Two of these discs work in each reducer, on opposed eccentrics. Rolling round inside a ring of pins, they turn fast cranks into slow output. The roller sets' positions are from the disc's own axis; those of pins, posts and shaft are from the reducer's axis, round which the disc orbits.

- Pins: 40, 6 mm across, on a 152 mm circle. The disc orbits by 1.5 mm and must move on by one pin for each turn of the cranks.
- Three caged roller sets, 28 x 42 x 12, without outer rings, at radius 42 and 0, 120 and 240°.
- Three posts, which turn with the disc but do not orbit, pass through at 60, 180 and 300°. Each spans radii 29 to 63, is 12 mm wide at its inner side and widens at 38° each side, with 8 mm corners.
- A 26 mm shaft turns in the centre.
- Both discs share 24.3 mm of axial room.
- 392 Nm each at rated load, 1,960 Nm in a stop.
- One stock number for both places; 10,000 a year. We have no form grinder; a contractor has.

The rollers run straight on the disc, so its bores must be as hard as a bearing ring. 100Cr6 is forged to a blank, turned, milled and quenched; then faces and bores are ground. The contractor grinds the lobes last, from the finished bores.

One lobe fewer than the pins gives 39. Because 39 divides by three, every crank bore sees the same lobes. Each bore lies a quarter lobe from a root, so turning the disc over shifts it half a lobe, which is what the opposed place needs. A 4 mm dimple in one face tells the fitter which side is which.

Thickness is 12 mm, which leaves 0.3 mm of play for the pair. The windows follow the posts with 2 mm all round: 1.5 for the orbit and 0.5 spare. The 32 mm centre hole still clears the shaft by 1.5 mm. The thinnest web, between crank bore and centre hole, is 5 mm.

The model, in build123d:

```python
"""Cycloid disc."""

import math
from build123d import *

MODULE = 1.75
GEAR_TEETH = 38
PINION_TEETH = 10
CRANKS = 3
CRANK_R = MODULE * (GEAR_TEETH + PINION_TEETH) / 2
PINS = 40
LOBES = PINS - 1
PIN_R = 76
PIN_GROOVE_D = 6
PIN_D = PIN_GROOVE_D - 0.004  # free to roll in its groove; grades in steps of 0.001 set the play of each unit
THROW = 1.5
LOBE_SHIFT, LOBE_OFFSET = 0.07, 0.04  # relief: 0.03 at tips and roots, 0.003 on the flanks
LOBE_PHASE = 90 / LOBES  # a root lies a quarter lobe from a crank bore, so the second disc is the first turned over
DISC_T = 12
DISC_EDGE = 0.3
DISC_HOLE = 32
MARK_D, MARK_R = 4, 21.5  # a dimple in one face; the two discs go in with their dimples outward
WINDOW_GAP = THROW + 0.5
LAND = 180 / CRANKS
POST_IN, POST_OUT, POST_CORNER = 29, 63, 8
POST_HALF_IN, POST_FLARE = 2, 38  # half width at the inner side less half a corner radius, and the angle of the flanks
ECCENTRIC_D = 28
ROLLER_D = 7
DISC_BORE = ECCENTRIC_D + 2 * ROLLER_D
DOWN = (Align.CENTER, Align.CENTER, Align.MAX)


def polar(r, angle):
    return r * math.cos(math.radians(angle)), r * math.sin(math.radians(angle))


def turned(spot, angle):
    c, s = polar(1, angle)
    return spot[0] * c - spot[1] * s, spot[0] * s + spot[1] * c


CRANK_SPOTS = [polar(CRANK_R, k * 360 / CRANKS) for k in range(CRANKS)]
MARK_SPOT = polar(MARK_R, LAND)


def circles(part, radius):
    return part.edges().filter_by(GeomType.CIRCLE).filter_by(lambda e: abs(e.radius - radius) < 0.001)


def lobe_point(u):
    """The disc's rim at u lobes from a root: a shortened epicycloid, set in as far as a pin reaches from its groove's wall."""
    t, r = 2 * math.pi * u / LOBES, PIN_R - LOBE_SHIFT
    x, y = r * math.cos(t) - THROW * math.cos(PINS * t), r * math.sin(t) - THROW * math.sin(PINS * t)
    nx, ny = r * math.cos(t) - THROW * PINS * math.cos(PINS * t), r * math.sin(t) - THROW * PINS * math.sin(PINS * t)
    inward = (PIN_D - PIN_GROOVE_D / 2 - LOBE_OFFSET) / math.hypot(nx, ny)
    return turned((x - inward * nx, y - inward * ny), LOBE_PHASE)


def lobe_steps(count):
    """Places along one lobe, closer together at the roots, where the rim turns fastest."""
    return [k / count - 0.13 * math.sin(2 * math.pi * k / count) for k in range(count + 1)]


def post_outline(gap=0):
    """One post, on +X, grown by gap."""
    flare = math.tan(math.radians(POST_FLARE))
    with BuildSketch() as sketch:
        Polygon((POST_IN, -POST_HALF_IN - POST_CORNER / 2), (POST_OUT, -POST_HALF_IN - POST_CORNER / 2 - (POST_OUT - POST_IN) * flare),
                (POST_OUT + 1, 0), (POST_OUT, POST_HALF_IN + POST_CORNER / 2 + (POST_OUT - POST_IN) * flare), (POST_IN, POST_HALF_IN + POST_CORNER / 2), align=None)
        Circle(POST_OUT, mode=Mode.INTERSECT)
        fillet([v for v in sketch.vertices() if abs(v.Y) > 1], POST_CORNER)
        if gap:
            offset(amount=gap)
    return sketch.sketch


# After the quench, a contract grinder finishes the lobes from the ground bores: the shop has no form grinder
window = post_outline(WINDOW_GAP)
with BuildPart() as part:
    with BuildSketch():
        with BuildLine():
            for k in range(LOBES):
                Spline(*[lobe_point(k + u) for u in lobe_steps(24)])
        make_face()
        Circle(DISC_HOLE / 2, mode=Mode.SUBTRACT)
        with Locations(*CRANK_SPOTS):
            Circle(DISC_BORE / 2, mode=Mode.SUBTRACT)
        with PolarLocations(0, CRANKS, LAND):
            add(window, mode=Mode.SUBTRACT)
    extrude(amount=DISC_T)
    faces = part.faces().filter_by(Plane.XY)
    chamfer([*circles(part, DISC_BORE / 2), *[edge for face in faces for edge in face.outer_wire().edges()]], DISC_EDGE)
    with Locations((*MARK_SPOT, DISC_T)):
        Cone(0, MARK_D / 2, MARK_D / 2, align=DOWN, mode=Mode.SUBTRACT)

result = part.part
```
